Water must not get under the power socket of a servo motor that is washed down. We need the seal between the socket and the flat it is screwed to.

Coordinates are in the plane of that flat, x along the shaft. The socket's outline is a hexagon with corners (-9.4, ±11.9), (0, ±16.3) and (13.6, ±11.6). Its underside is hollowed 0.9 deep, leaving a rim 1 wide all round. Four bosses of 3.9 diameter, at (-4.9, ±9.2) and (5, ±10.1), go down to the flat; M2 screws pass through them.

Everything inside must stay dry: the screws, a wall opening from x = 2.25 to 9.85 and y = -3.45 to 7.15, and an earth boss of 6 diameter at (-3.6, -1.2).

The metal reaches about 100 °C. The small screws cannot squeeze a broad pad. Quantity: 60,000 a year.

Four M2 screws give little force, so the seal is a narrow frame and not a full pad. It is 1.4 mm wide and follows the socket's rim with 0.1 of play, outside the screws, the opening and the earth boss. No screw hole then needs a seal of its own.

Free thickness is 1.2. The socket's rim and bosses land on the metal with 0.9 left, so the squeeze is 25 % however hard the screws are driven. Rubber does not shrink in volume, so the frame has room on its inner side to spread into, beside the four bosses too.

The bosses stand close to the frame. Round cut-outs of 4 mm would clear them, but leave about 1.1 mm of rubber at the narrowest place. That is too much. The gap between rim and boss is 1.28 mm there, so 1.13 x 1.2 = 1.35 mm² of rubber would have to go into 1.28 x 0.9 = 1.15 mm². It is 18 % over, and could be nipped under a boss or hold the socket off the metal. The cut-outs are therefore 4.7 mm. That leaves about 0.8 mm of rubber, 0.78 x 1.2 = 0.93 mm², and it fits beside all four bosses.

It is compression-moulded in nitrile rubber, which stands water and oil. At 100 °C it is near the top of its range for long use.

The part in CadQuery (millimetres):

```python
"""Power socket gasket. A narrow frame round the window and all four screws, with room to spread inward."""

import cadquery as cq

GASKET_T = 1.2
POWER_BASE = [(-9.4, -11.9), (0, -16.3), (13.6, -11.6)]  # half of the socket's outline, at -y
SOCKET_SCREWS = [(x, side * y) for x, y in ((-4.9, 9.2), (5, 10.1)) for side in (-1, 1)]  # inside the frame


def mirrored(half):
    """An outline from its half at -y."""
    return half + [(x, -y) for x, y in reversed(half)]


def rounded(points, radius, height, inset):
    """A prism on an inset polygon, with rounded corners."""
    return (
        cq.Workplane("XY")
        .polyline(points)
        .close()
        .offset2D(-inset, "intersection")
        .extrude(height)
        .edges("|Z")
        .fillet(radius)
    )


SOCKET_RIM = 1
SOCKET_BOSS_D = 3.9
BOSS_PLAY = 0.4  # round each boss, for the squeezed rubber to spread into
GASKET_W = 1.4

bosses = cq.Workplane("XY").pushPoints(SOCKET_SCREWS).circle(SOCKET_BOSS_D / 2 + BOSS_PLAY).extrude(GASKET_T)

gasket = (
    rounded(mirrored(POWER_BASE), 1, GASKET_T, inset=SOCKET_RIM + 0.1)
    .cut(rounded(mirrored(POWER_BASE), 0.5, GASKET_T, inset=SOCKET_RIM + 0.1 + GASKET_W))
    .cut(bosses)
)

result = gasket
```
